- Locates the fixed end of a compression spring that pushes a robot's bumper forward.
- Datum: the spring's axis, on the face of a 5 mm steel bulkhead, which has a through M6 thread on that axis.
- The spring is 26 mm outside and 21 mm inside, and its end coil bears on the bulkhead itself.
- Fitted length 88 mm. In a full bumper stroke the far end comes 29 mm closer and rises 10 mm, so the spring leans. A nib on the moving arm enters the far end by 10 mm.
- Spring force up to 125 N, of which about 20 N pushes sideways on this part.
- Near the floor, with dust and some cleaning water.
- 40 a year.

It is a round plug held by one central screw, so it is turned from 6061 bar and anodised against damp. With 20 N of side force, steel isn't needed.

The diameter is 20 mm, which leaves 0.5 mm all round inside the spring. The first 8 mm are straight and hold the end coil in place. Over the next 6 mm the peg tapers to 16 mm, a slope of 18° a side. At full stroke the spring leans by about 10° (10 mm in 59). Over the straight 8 mm that comes to about 1.4 mm, more than the 0.5 mm of clearance, so the coils next to the end coil rub on the peg there and will mark its anodising. At 20 N and a friction coefficient of 0.2 the drag is about 4 N against the spring's 125 N, so the bumper still returns. The taper gives the coils further out more room, and it also leads the spring on.

The length of 14 mm leaves ample room for the arm's nib, even with the spring at 59 mm. A 6.6 mm hole takes an M6 × 20 screw, which then uses the bulkhead's full 5 mm of thread. Its 10.5 mm head sits on the 16 mm end face.

The part in CadQuery (millimetres):

```python
"""Spring peg."""

import cadquery as cq

CLEAR = {2: 2.4, 3: 3.4, 4: 4.5, 5: 5.5, 6: 6.6, 8: 9, 10: 11, 12: 13.5}  # clearance holes
SPRING_D = 26
SPRING_WIRE = 2.5
SPRING_PEG_L = 14


def turn(profile):
    """Revolves (radius, z) corners about Z."""
    return cq.Workplane("XZ").polyline(profile).close().revolve(360, (0, 0), (0, 1))


def spring_peg_profile():
    r, hole = SPRING_D / 2 - SPRING_WIRE - 0.5, CLEAR[6] / 2
    return [(hole, 0), (r - 0.5, 0), (r, 0.5), (r, SPRING_PEG_L - 6), (r - 2, SPRING_PEG_L), (hole, SPRING_PEG_L)]


def make_spring_peg():
    return turn(spring_peg_profile())


result = make_spring_peg()
```
